On each side of the robot, a front-track wheel and a main-track wheel must turn as one, and freely, on a common shaft. Design the hub that joins them.

Measure outward from the inner wheel's mid-plane; the outer wheel's is at 55 mm. Both wheels are acetal, with a 6 mm web, a 48 mm bore and five 5.5 mm holes on a 62 mm circle. The inner wheel is screwed on from the inboard side, the outer one from outboard, each with M5 x 14 screws over a 1.5 mm ring.

The shaft carries two sealed bearings, 20 x 42 x 12 mm, at −9 to 3 mm and at 52 to 64 mm, with a 49 mm spacer between their inner rings. The outer wheel may take 490 N from a bump. Up to 22 N m passes from one wheel to the other. Dust and grit all round, twenty hubs a year, and every gram counts.

The wheels lie within 3 mm of the bearings' centres, so a bump passes almost straight into a bearing and hardly bends the hub. What remains is 22 N m of torque, and aluminium 6061-T6, turned from billet, is plenty.

Each end has a 47.85 mm spigot for the wheel's bore, 12 mm long, with a bearing seat inside it. Behind it stands a 72 mm flange, 8 mm thick, with five M5 threads. At 31 mm radius each screw passes 142 N.

Between the flanges the hub narrows to 44 mm over a 37 mm bore. The torque gives under 3 MPa there, and the waist saves about 230 g.

One seat is 41.98 mm, for a pressed bearing. The other is 42.02 mm and 0.8 mm deeper, so the second bearing is bonded where shaft and spacer put it and is not squeezed endways.

The model, in FreeCAD:

```python
"""Coupled hub. z points outward from its inboard end, which lies 9 mm inboard of the inner wheel's mid-plane."""

import math
import FreeCAD as App
import Part
from FreeCAD import Vector

EDGE = 0.5  # lead-in chamfer on turned edges
WHEEL_FIT = 0.15  # play of a spigot in an acetal wheel's bore, taken off the spigot
PRESS, BOND = 0.02, 0.02  # a seat is so much under size for a pressed ring (an N6 fit), and over size for a bonded one
FLOAT = 0.8  # of two bearings one is pressed home; the seat of the other is so much deeper, and it is bonded where the shaft puts it
BEARINGS = {6002: (15, 32, 9, 20.4), 6004: (20, 42, 12, 27), 6804: (20, 32, 7, 23.8), 7201: (12, 32, 10, 18.4)}
SEATS = {number: outside - PRESS for number, (_, outside, _, _) in BEARINGS.items()}
SLIDES = {number: outside + BOND for number, (_, outside, _, _) in BEARINGS.items()}
MAIN_X = 210
FRONT_X = 155
WHEEL_WEB = 6
WHEEL_BORE = 48
HUB_BOLTS, HUB_CIRCLE, HUB_D, HUB_FLANGE = 5, 62, 72, 8
HUB_GAP = MAIN_X - FRONT_X - WHEEL_WEB
COUPLED_HUB = dict(outside=[(WHEEL_BORE - WHEEL_FIT, 12), (HUB_D, HUB_FLANGE), (44, HUB_GAP - 2 * HUB_FLANGE), (HUB_D, HUB_FLANGE), (WHEEL_BORE - WHEEL_FIT, 12)], inside=[(SEATS[6004], 12), (37, HUB_GAP - FLOAT), (SLIDES[6004], 12 + FLOAT)])


def polar(radius, angle):
    return radius * math.cos(math.radians(angle)), radius * math.sin(math.radians(angle))


def circle_of(diameter, count, start=0):
    return [polar(diameter / 2, start + 360 * k / count) for k in range(count)]


def stepped(steps, sign=1, edge=EDGE):
    """(radius, z) along a stepped shaft (sign 1) or bore (sign -1), with every proud corner chamfered."""
    points, z = [], 0
    for k, (d, length) in enumerate(steps):
        low, high = (not 0 <= n < len(steps) or sign * (d - steps[n][0]) > 3 * edge for n in (k - 1, k + 1))
        r, small = d / 2, d / 2 - sign * edge
        points += [(small, z), (r, z + edge)] if low else [(r, z)]
        z += length
        points += [(r, z - edge), (small, z)] if high else [(r, z)]
    return points


def half_section(outside, inside, edge=EDGE):
    skin = stepped(outside, 1, edge)
    core = stepped(inside, -1, edge)
    points = [Vector(r, 0, z) for r, z in skin + core[::-1]]
    return Part.Face(Part.makePolygon(points + points[:1]))


def drilled(shape, places, d, depth):
    """Plain holes that go down from each place."""
    return shape.cut([Part.makeCylinder(d / 2, depth, place - Vector(0, 0, depth)) for place in places])


def on_top(points, z):
    return [Vector(x, y, z) for x, y in points]


hub = half_section(**COUPLED_HUB).revolve(Vector(0, 0, 0), Vector(0, 0, 1), 360)
for z in (12 + HUB_FLANGE, 12 + HUB_GAP):
    hub = drilled(hub, on_top(circle_of(HUB_CIRCLE, HUB_BOLTS), z), 5, HUB_FLANGE)

result = hub
Part.show(result)
```
